An air cylinder moves a welding torch along a ball rail, and both need one mount on the side of a slotted aluminium column. The column's side is 80 mm wide with two 8 mm T-slots, 40 mm apart; the rail leans 41° from them, clockwise as seen from the rail's side, and that angle and the height must be adjustable at assembly.

Take the rail's base as datum. The rail is 20 mm wide and 200 mm long. It has four M5 screws 60 mm apart, the first 10 mm from its lower end. Its carriage is 44 mm wide. The cylinder's axis is parallel to the rail, 60 mm out and in line with it. The cylinder is held by an M24 threaded nose, 14 mm long, and its mounting face lies 36 mm beyond the rail's upper end. It pushes with 400 N. Plan for 300 a year in a workshop with spatter.

One folded plate keeps rail and cylinder parallel without a joint between them. It is laser-cut from 5 mm S235, 85 mm wide and 259 mm high, with its top folded out to 87 mm. The flange has a 24.5 mm hole for the cylinder's nose, leaving 9 mm of the thread for a nut.

The rail's screws go into M5 threads in the plate, so nothing stands out behind against the column.

Two slots, 9 mm wide with 34 mm between end centres, lie 31 mm to either side of the middle. They cross the column's slots at an angle, and one M8 screw at each crossing lets the plate shift and turn before tightening. The screw heads clear the carriage by 2.5 mm. The four short slots, 6.6 mm wide for M6, are spare: nothing in this machine is fixed to them.

The cylinder bends the plate with 400 N × 62.5 mm = 25 N m. Across the two upper short slots, 72 mm of width remains: 25,000 / (72 × 5² / 6) = 83 MPa.

The part in FreeCAD (millimetres):

```python
"""Lift plate. x = 0 is its back, on the column, and z = 0 its lower edge: the rail's base lies at x = 5, its lower end at z = 23."""

import math

import FreeCAD as App
import Part
from FreeCAD import Vector

CLEAR = {3: 3.4, 4: 4.5, 5: 5.5, 6: 6.6, 8: 9, 10: 11}  # ISO 273 medium
PLATE_T, PLATE_BEND, PLATE_W, PLATE_H, PLATE_REACH = 5, 5, 85, 259, 87
LONG_SLOTS, SHORT_SLOTS = ((-31, 180, 214), (31, 40, 74)), [(y, z) for y in (-20, 20) for z in (14, 231)]
RAIL_Z = 23
RAIL_HOLES = [RAIL_Z + 10 + 60 * i for i in range(4)]
CYLINDER_X = 65
NOSE_D = 24


def hole(d, start, end):
    way = Vector(*end) - Vector(*start)
    return Part.makeCylinder(d / 2, way.Length, Vector(*start), way)


def slot(y, a, b, width):
    """An upright slot through the plate, its end centres at heights a and b."""
    r = width / 2
    wire = Part.Wire([
        Part.LineSegment(Vector(0, y + r, a), Vector(0, y + r, b)).toShape(),
        Part.Arc(Vector(0, y + r, b), Vector(0, y, b + r), Vector(0, y - r, b)).toShape(),
        Part.LineSegment(Vector(0, y - r, b), Vector(0, y - r, a)).toShape(),
        Part.Arc(Vector(0, y - r, a), Vector(0, y, a - r), Vector(0, y + r, a)).toShape(),
    ])
    return Part.Face(wire).extrude(Vector(PLATE_T, 0, 0))


def angle_plate(x, z0, z1, width):
    """A plate that stands at x from z0 to z1, with its top folded out over the rail."""
    knee = PLATE_T + PLATE_BEND
    cx, cz = x + knee, z1 - knee

    def at(px, pz):
        return Vector(px, -width / 2, pz)

    def bend(r):
        s = r * math.sqrt(0.5)
        return Part.Arc(at(cx - r, cz), at(cx - s, cz + s), at(cx, cz + r)).toShape()

    def line(start, end):
        return Part.LineSegment(start, end).toShape()

    section = Part.Wire([
        line(at(x, z0), at(x, cz)),
        bend(knee),
        line(at(cx, z1), at(PLATE_REACH, z1)),
        line(at(PLATE_REACH, z1), at(PLATE_REACH, z1 - PLATE_T)),
        line(at(PLATE_REACH, z1 - PLATE_T), at(cx, z1 - PLATE_T)),
        bend(PLATE_BEND),
        line(at(x + PLATE_T, cz), at(x + PLATE_T, z0)),
        line(at(x + PLATE_T, z0), at(x, z0)),
    ])
    p = Part.Face(section).extrude(Vector(0, width, 0))

    def side_edges(shape):
        return [e for e in shape.Edges if abs(abs(e.CenterOfMass.y) - width / 2) < 1e-4]

    p = p.makeFillet(6, [e for e in side_edges(p) if abs(e.CenterOfMass.x - PLATE_REACH) < 1e-4])
    p = p.makeFillet(3, [e for e in side_edges(p) if abs(e.CenterOfMass.z - z0) < 1e-4])
    return p


p = angle_plate(0, 0, PLATE_H, PLATE_W)
cuts = []
for y, a, b in LONG_SLOTS:
    cuts.append(slot(y, a, b, CLEAR[8]))
for y, z in SHORT_SLOTS:
    cuts.append(slot(y, z - 3, z + 3, CLEAR[6]))
for z in RAIL_HOLES:
    cuts.append(hole(5, (0, 0, z), (PLATE_T, 0, z)))
cuts.append(hole(NOSE_D + 0.5, (CYLINDER_X, 0, PLATE_H), (CYLINDER_X, 0, PLATE_H - PLATE_T)))

result = p.cut(cuts)
Part.show(result)
```
